Two of these go on every robot, 2,000 a year, as the end stops of its 16 mm tool shaft, one 30 mm above the tip and one at the shaft's top end. The shaft is hardened, with a screw groove and two spline grooves in its surface, and must not be drilled; about its axis, each stop lands on a soft ring from 18 to 30 mm diameter, and at the ends of the stroke it enters a 34 mm hole in a plastic cover. The drive can push with 420 N, the upper one comes off whenever the cover is removed, and both are in plain view.

The shaft can't be drilled, and a set screw would mark it, so the collar clamps. It is turned from C45 with a 16 mm bore, slit 1.5 mm wide on one side, and drawn together by one M3. Loosening that screw frees it for service.

At 2 N m the screw pulls with about 3.3 kN. Even without its leverage, two faces at a friction of 0.1 hold 2 × 0.1 × 3.3 = 0.66 kN, more than the 420 N push.

The outside is 30 mm, which covers the whole soft ring and leaves 2 mm all round in the 34 mm hole. The screw lies 11 mm from the axis, its head in a pocket, so that nothing reaches beyond 16 mm radius. A length of 12 mm leaves 3 mm of steel above and below the head's pocket.

The slit is cut last, so that the bore stays round while it is turned. Nickel plating keeps it clean.

The model, in CadQuery:

```python
"""Collar."""

import cadquery as cq

CLEAR = {3: 3.4, 4: 4.5, 5: 5.5, 8: 9, 10: 10.5}
LEAD_IN = 0.5
QUILL_D = 16
COLLAR_D = 30
COLLAR_T = 12
COLLAR_SLIT = 1.5
COLLAR_SCREW_AT = 11
COLLAR_SEAT = 4.5
HEAD_D = 6

# Clamp screw, along Y: head pocket open to the side, clearance hole, thread
screw = cq.Workplane("XZ", origin=(COLLAR_SCREW_AT, 0, COLLAR_T / 2))
head = (
    screw.workplane(offset=-COLLAR_SEAT)
    .center(COLLAR_D / 4, 0)
    .slot2D(COLLAR_D / 2 + HEAD_D, HEAD_D)
    .extrude(-COLLAR_D)
)
clearance = screw.circle(CLEAR[3] / 2).extrude(-COLLAR_SEAT)
thread = screw.circle(3 / 2).extrude(12.5)

slit = cq.Workplane("XY").box(COLLAR_D, COLLAR_SLIT, COLLAR_T, centered=(False, True, False))

collar = (
    cq.Workplane("XY")
    .circle(COLLAR_D / 2)
    .circle(QUILL_D / 2)
    .extrude(COLLAR_T)
    .faces("|Z")
    .edges()
    .chamfer(LEAD_IN)
    .cut(slit)
    .cut(head)
    .cut(clearance)
    .cut(thread)
)

result = collar
```
